The right end of an outdoor camera head is closed by a dome in two halves, and this is the upper one. Positions are from the head's middle plane and tilt axis. The dome meets the head's middle shell at a slanted plane, 119 mm out at the axis and 0.12 mm further for each mm forward. There the outline is an egg about 245 mm long and 175 high.

A collar on that shell reaches 5 mm beyond the plane, 12.3 mm inside the outline, with a sponge ring 5 mm thick round it that wants squeezing by a third. The lower half's edge lies at axis height. It has a groove 3 mm wide, whose middle runs 2.8 mm inside the dome's surface, filled flush with sponge cord. A bracket's top lies at axis height, and 2.9 mm screws come up through it at 145 out and 112 ahead, 146 out and 42 ahead, and 127 out and 50 behind. Someone may push on it with 100 N. 120 a year, white.

A domed shell with a land, a tongue and bosses inside would need an expensive mould with moving cores. At 120 a year I print it in PA12 powder with a wall of 1.8 mm at the crown, which thins to about 1.4 mm towards the back, and paint it white against sun and dirt.

The sealing sizes follow from the neighbours. An inner land lies 9 mm inside the outline. The collar and free sponge would reach 12.3 − 5 = 7.3 mm, so the ring is squeezed by 1.7 mm, a third.

Along the level seam the shell's edge stops 1 mm above the lower half. A tongue 1.4 mm thick goes on down 1 mm into the groove, where it presses the cord. It has 0.8 mm of play on each side, so it only guides the halves together. The screws line them up, with 0.2 mm of play in the lower half's 3.3 mm holes. Three 9 mm bosses end in 7 mm feet that rest on the bracket. They stop the seam at the right squeeze, however hard the screws are driven. Their 2.3 mm holes, 12 mm deep, take the tapping screws.

The model, in build123d:

```python
"""Upper right side."""

import functools
import math
from build123d import *

HEAD_PROFILE = [(-170, 41), (-136, 57), (-100, 71), (-50, 83), (0, 87), (66, 63), (96, 0), (66, -63), (0, -88), (-50, -82), (-100, -67), (-128, -57), (-160, -44)]
HEAD_FACE_Y, HEAD_FACE_LEAN, HEAD_EDGE_R = -143, 7, 18
HEAD_SIDE_X, HEAD_TAPER, HEAD_DOME, HEAD_DOME_Y = 119, 0.12, 32, -30
NAPE_Y, DOME_RINGS, DOME_FULLNESS = max(y for y, _ in HEAD_PROFILE), (0, 14, 28, 42, 55, 67, 77, 85), 0.85
HEAD_WALL = 1.8
FOAM_GAP = 1
SIDE_SCREWS, SCREW_WELL_D = [(145, -112), (146, -42), (127, 50)], 6.2
WELL_LIPS = [(-51, -8), (-51, 3), (-53, 23)]  # height and heading of the 1 mm land that ends the lip of each screw's well in place of a feather edge
GROOVE_W, GROOVE_DEPTH, GROOVE_IN, TONGUE_T, TONGUE_DEPTH, SEAM_BAND_H = 3, 4, 2.8, 1.4, 1, 5.2
SEAM_LINES = {"Face": [(5.6, -139.8), (31, -139.8), (35, -133), (40.4, -133)], "Temple": [(129.4, -134.5), (131.2, -132.7), (131.2, -127.5), (136.6, -127.5), (136.6, -131.2)],
              "Nape": [(40.7, 79), (40.7, 85), (111, 80.5), (111, 84.2)]}
DOME_LAND_IN = 9
COLLAR_L = 5
RING_END_PLAY = 0.6
HOOK_FLOOR, HOOK_WALL = 5.6, ((140, 143.5), (-136.5, -133))  # under the hooks of the domes' groove, and beside the front one
SHEET_T = 2
UP = (0, 0, 1)
DOWN = (0, 0, -1)


def tan(degrees):
    return math.tan(math.radians(degrees))


def polar(r, degrees):
    return r * math.cos(math.radians(degrees)), r * math.sin(math.radians(degrees))


def on_z(points, z):
    return [(x, y, z) for x, y in points]


def block(x, y, z, mode=Mode.ADD):
    with Locations((min(x), min(y), min(z))):
        Box(*(abs(b - a) for a, b in (x, y, z)), align=Align.MIN, mode=mode)


def bosses(spots, way, d, length, mode=Mode.ADD):
    with Locations(*[Plane(spot, z_dir=way) for spot in spots]):
        Cylinder(d / 2, length, align=(Align.CENTER, Align.CENTER, Align.MIN), mode=mode)


def holes(spots, way, d, depth):
    bosses(spots, way, d, depth, Mode.SUBTRACT)


@functools.cache
def head_outline(inset):
    """The head from the side, in the YZ plane: an egg with a flat face that leans forward."""
    egg = Edge.make_spline([Vector(0, y, z) for y, z in HEAD_PROFILE])
    egg = Edge.make_spline([egg @ (k / 30) + (egg % (k / 30)).cross(Vector(1, 0, 0)) * inset for k in range(31)])
    face = Face(Wire([egg, Edge.make_line(egg @ 1, egg @ 0)]))
    face = face.split(Plane((0, HEAD_FACE_Y + inset, 0), z_dir=(0, 1, tan(HEAD_FACE_LEAN)))).face()
    return face.fillet_2d(HEAD_EDGE_R - inset, face.vertices().sort_by(Axis.Y)[:2]).outer_wire()


def head_side_x(y):
    return HEAD_SIDE_X - HEAD_TAPER * y


@functools.cache
def head_side_form(inset):
    """The white dome on the head's left side."""
    outline = head_outline(inset)
    rim = [outline @ (k / 72) for k in range(72)]
    sections = []
    for angle in DOME_RINGS:
        size, rise = polar(1, angle)
        size, rise = size ** DOME_FULLNESS, rise * (HEAD_DOME - inset) - (angle == 0) * inset / 6
        spots = [(HEAD_DOME_Y + (p.Y - HEAD_DOME_Y) * size, p.Z * size) for p in rim]
        sections.append(Wire([Edge.make_spline([Vector(head_side_x(y) + rise, y, z) for y, z in spots], periodic=True, parameters=list(range(73)))]))
    return Solid.make_loft(sections)


def head_side_plane(way, grow):
    return Plane((way * (HEAD_SIDE_X + grow), 0, 0), z_dir=(-way, -HEAD_TAPER, 0))


def head_slice(inset, way, start, end, hollow=None):
    """The head's outline, between two planes beside its left (1) or right (-1) side seam."""
    with BuildPart() as piece:
        extrude(Face(head_outline(inset), [head_outline(hollow)] if hollow else []), amount=160, both=True)
        split(bisect_by=head_side_plane(way, end))
        split(bisect_by=head_side_plane(way, start), keep=Keep.BOTTOM)
    return piece.part


@functools.cache
def dome_wall_line():
    """The middle of the left dome's groove, from the front to the back."""
    front, back = ([Vector(head_side_x(y) + rise * HEAD_DOME, y) for size, rise in (polar(1, angle) for angle in DOME_RINGS) for y in [HEAD_DOME_Y + (end - HEAD_DOME_Y) * size ** DOME_FULLNESS]]
                   for end in (HEAD_FACE_Y, NAPE_Y))
    wall = Edge.make_spline(front + back[::-1])
    start, end = (wall.param_at_point(spots[1]) for spots in (front, back))
    return Edge.make_spline([wall @ t + (wall % t).rotate(Axis.Z, 90) * GROOVE_IN for t in (start + (end - start) * (1 - math.cos(math.pi * k / 24)) / 2 for k in range(25))])


def seam_strip(name, width, short=0):
    """A strip along a level seam on the head's left side. Each end runs out into the next seal."""
    with BuildSketch() as strip:
        with BuildLine():
            if name == "Dome":
                add(wall := dome_wall_line())
                for t, y, way in ((0, HEAD_FACE_Y, 1), (1, NAPE_Y, -1)):
                    onward = (wall % t) * -way
                    hook = JernArc(wall @ t, onward, 1.9, -way * onward.get_angle(Vector(0, way)))
                    Line(hook @ 1, ((hook @ 1).X, y + way * (DOME_LAND_IN + 0.5 - short)))
            else:
                FilletPolyline(*SEAM_LINES[name], radius=2)
        trace(line_width=width)
    return strip.sketch


def cut_at_seam(upper, strips, stops):
    """Leaves the upper or the lower shell. strips(width): its seams in plan. stops: the bosses that tapping screws draw tight from below."""
    if upper:
        with BuildPart() as waste:
            block((-200, 200), (-200, 200), (-100, FOAM_GAP))
            extrude(strips(TONGUE_T).translate((0, 0, FOAM_GAP)), amount=FOAM_GAP + TONGUE_DEPTH, dir=DOWN, mode=Mode.SUBTRACT)
            bosses(on_z(stops, 0), UP, 7, FOAM_GAP, Mode.SUBTRACT)
        add(waste.part, mode=Mode.SUBTRACT)
        holes(on_z(stops, 0), UP, 2.3, 12)
    else:
        split(bisect_by=Plane.XY, keep=Keep.BOTTOM)
        extrude(strips(GROOVE_W), amount=GROOVE_DEPTH, both=True, mode=Mode.SUBTRACT)
        holes(on_z(stops, 0), DOWN, 3.3, 8)
        holes(on_z(stops, -7), DOWN, SCREW_WELL_D, 80)


upper = True
left = False

with BuildPart() as inside:  # the land, the seam's band and the screws' bosses
    add(head_slice(-1, 1, -1, COLLAR_L + RING_END_PLAY))
    with BuildSketch():
        trace(dome_wall_line(), 2 * GROOVE_IN)
    extrude(amount=SEAM_BAND_H, both=True)
    bosses([dome_wall_line() @ t - Vector(0, 0, HOOK_FLOOR) for t in (0, 1)], UP, GROOVE_W + 1, 2 * HOOK_FLOOR)
    block(*HOOK_WALL, (-HOOK_FLOOR, HOOK_FLOOR))
    add(head_slice(DOME_LAND_IN, 1, -2, COLLAR_L + RING_END_PLAY), mode=Mode.SUBTRACT)
    bosses(on_z(SIDE_SCREWS, 0 if upper else -SHEET_T), UP if upper else DOWN, 9, 70)
    add(head_side_form(1), mode=Mode.INTERSECT)
    split(bisect_by=head_side_plane(1, 0), keep=Keep.BOTTOM)
with BuildPart() as side:
    add(head_side_form(0))
    add(head_side_form(HEAD_WALL), mode=Mode.SUBTRACT)
    add(inside.part)
    cut_at_seam(upper, functools.partial(seam_strip, "Dome"), SIDE_SCREWS)
    if not upper:
        for (x, y), (z, angle) in zip(SIDE_SCREWS, WELL_LIPS):
            with BuildSketch(Plane.XY.offset(z)):
                with Locations(Location((x, y), angle)):
                    Rectangle(SCREW_WELL_D, SCREW_WELL_D - 1, align=(Align.MIN, Align.CENTER))
            extrude(amount=-15, mode=Mode.SUBTRACT)
    if not left:
        mirror(about=Plane.YZ, mode=Mode.REPLACE)

result = side.part
```
